- Floor plate of an indoor robot; 50 a year. Datum: plate centre, x right, y forward.
- Six 20 x 20 posts, ends tapped M5, at (±68, −176), (±154, 38), (±30, 182); none may twist.
- Two drive brackets: M6 at x ±68 and ±107, y −132 and −38; 4 mm dowels at x ±88, same y.
- Tyres 165 x 45, centres (±155, −85), axle 34.5 above the plate's underside.
- Castor swivels at (±90, 115). Each comes from above on its bridge, 68 x 39 mm in plan; bridge bolts M5 on 112 x 44, turned 38° clockwise on the right, mirrored left.
- M4 screws from above: battery tray, 150 x 50 about (0, 20); relay (114, 18); fuses (−114, −19), (−114, 35), (±27, −43).
- M4 from below: rollers, 32 x 18 about (0, ±182); switch panel (±40, −157), nuts on the panel.
- Two 20 mm straps at x ±45 round the 86 mm tray.
- Carries 30 kg between axle and castor wheels, 177 mm apart driving forward and 223 mm in reverse, when the castors swing round.
- Fits a 440 mm circle.

The plate has to locate many things and carry little. With all 30 kg midway between axle and castor wheels, at their widest 223 mm, the moment is 16.4 N m. Across the rear strap slots, where 204 mm of width is left, it is at most 12.8 N m, with the load right over them, 59.5 mm from the axle; that is only 24 MPa. So the 4 mm of 5052 is set by the threads: it gives an M4 screw almost six turns, and 17 screws need no nuts.

Everything is laser cut from a 400 mm disc. Two recesses, open to the rear, take the tyres; their edges at x ±128 leave 4.5 mm to the rubber. An 84 mm well passes each castor already bolted to its bridge. The strap slots are 26 x 5 mm.

Dowel holes are reamed for a press fit: 4 mm for the drives, and 6 mm beside each post, 9 mm from its centre, where a pin enters the post's slot and stops it turning. The outline's corners have a 4 mm radius. Rim, wells and strap slots are chamfered 0.4 mm on both faces, because hands and webbing touch them. Black anodising finishes it.

The model, in CadQuery:

```python
"""Base plate."""

import math
import cadquery as cq

CLEAR = {2: 2.4, 3: 3.4, 4: 4.5, 5: 5.5, 6: 6.6}
DECK_D = 400
PLATE_T = 4
EDGE_BREAK = 0.4  # chamfer on both faces, round the rim, the castor wells and the strap slots
BASE_UNDER = 48
BASE_Z = BASE_UNDER + PLATE_T
RECESS_Y, RECESS_R = 10, 4
REAR_POST, SIDE_POST = (68, -176), (154, 38)
FRONT_POST = (30, 182)
BASE_POSTS = [(s * x, y) for x, y in (REAR_POST, SIDE_POST, FRONT_POST) for s in (-1, 1)]
POST_PIN_TIGHT = 5.98
POST_PIN_AT = 9
POST_PINS = [(x, y - math.copysign(POST_PIN_AT, y)) for x, y in BASE_POSTS]
AXLE_Y = -85
FACE_X = 122
BRACKET_T = 6
BRACKET_BOLTS = [(x, y) for y in (-47, 47) for x in (21, 60)]
BRACKET_DOWELS = [(40, y) for y in (-47, 47)]
DOWEL_TIGHT = 3.98
RECESS_X = FACE_X + BRACKET_T
DRIVE_BOLTS = [(s * (RECESS_X - x), AXLE_Y + y) for x, y in BRACKET_BOLTS for s in (-1, 1)]
DRIVE_DOWELS = [(s * (RECESS_X - x), AXLE_Y + y) for s in (-1, 1) for x, y in BRACKET_DOWELS]
CASTOR_X, CASTOR_Y, CASTOR_WELL = 90, 115, 84
BRIDGE_TURN = 38
BRIDGE_FEET = (112, 44)
ROLLER_Y = 182
ROLLER_SCREWS = (32, 18)
BATTERY_Y = 20
TRAY = (186, 86, 13)
TRAY_SCREWS = (150, 50)
STRAP_X = 45
STRAP_SLOT = (26, 5)
RELAY_AT = (114, -4)
RELAY_TAB = 22
MAIN_FUSE_AT = (-114, 8)
MAIN_FUSE_SCREWS = 54
CHARGE_FUSE_Y = -43
PANEL_Y = -174
PANEL_NUTS = [(-40, 17), (40, 17)]
SIDES = (-1, 1)


def corners(size, at=(0, 0)):
    return [(at[0] + i * size[0] / 2, at[1] + j * size[1] / 2) for j in SIDES for i in SIDES]


def ends(apart, at=(0, 0)):
    return [(at[0], at[1] + s * apart / 2) for s in SIDES]


def plan(frames, points):
    """Where the points of each frame lie, seen from above."""
    return [(frame * cq.Location((x, y, 0))).toTuple()[0][:2] for frame in frames for x, y in points]


BRIDGES = [cq.Location((s * CASTOR_X, CASTOR_Y, 0), (0, 0, 1), -s * BRIDGE_TURN) for s in SIDES]
BRIDGE_BOLTS = plan(BRIDGES, corners(BRIDGE_FEET))
ROLLERS = [cq.Location((0, s * ROLLER_Y, BASE_UNDER)) for s in SIDES]
ROLLER_BOLTS = plan(ROLLERS, corners(ROLLER_SCREWS))
PANEL_BOLTS = [(x, PANEL_Y + y) for x, y in PANEL_NUTS]
STRAP_WAYS = corners((2 * STRAP_X, TRAY[1] + STRAP_SLOT[1]), (0, BATTERY_Y))
CASTOR_WELLS = [(s * CASTOR_X, CASTOR_Y) for s in SIDES]
CHARGE_FUSE = cq.Location((0, CHARGE_FUSE_Y, BASE_Z), (0, 0, 1), 90)
CHARGE_FUSE_BOLTS = plan([CHARGE_FUSE], ends(MAIN_FUSE_SCREWS))
BASE_M4 = corners(TRAY_SCREWS, (0, BATTERY_Y)) + ends(MAIN_FUSE_SCREWS, MAIN_FUSE_AT) + [(RELAY_AT[0], RELAY_AT[1] + RELAY_TAB)] + CHARGE_FUSE_BOLTS


plate = (
    cq.Workplane("XY")
    .circle(DECK_D / 2)
    .extrude(PLATE_T)
    .faces(">Z")
    .workplane(origin=(0, 0, 0))
    .pushPoints([(s * (RECESS_X + DECK_D / 2), RECESS_Y - DECK_D / 2) for s in SIDES])
    .rect(DECK_D, DECK_D)
    .cutThruAll()  # wheel recesses
    .edges("|Z")
    .fillet(RECESS_R)
    .pushPoints(STRAP_WAYS)
    .slot2D(*STRAP_SLOT)
    .cutThruAll()
    .pushPoints(CASTOR_WELLS)
    .hole(CASTOR_WELL)
    .faces("|Z")
    .edges()
    .chamfer(EDGE_BREAK)
)

# the screw and pin holes keep sharp edges
plate = (
    plate.pushPoints(BASE_POSTS + BRIDGE_BOLTS)
    .hole(CLEAR[5])
    .pushPoints(DRIVE_BOLTS)
    .hole(CLEAR[6])
    .pushPoints(PANEL_BOLTS)
    .hole(CLEAR[4])
    .pushPoints(DRIVE_DOWELS)
    .hole(DOWEL_TIGHT)
    .pushPoints(POST_PINS)
    .hole(POST_PIN_TIGHT)
    .pushPoints(BASE_M4 + ROLLER_BOLTS)
    .hole(4)  # tapped M4
)

result = plate
```
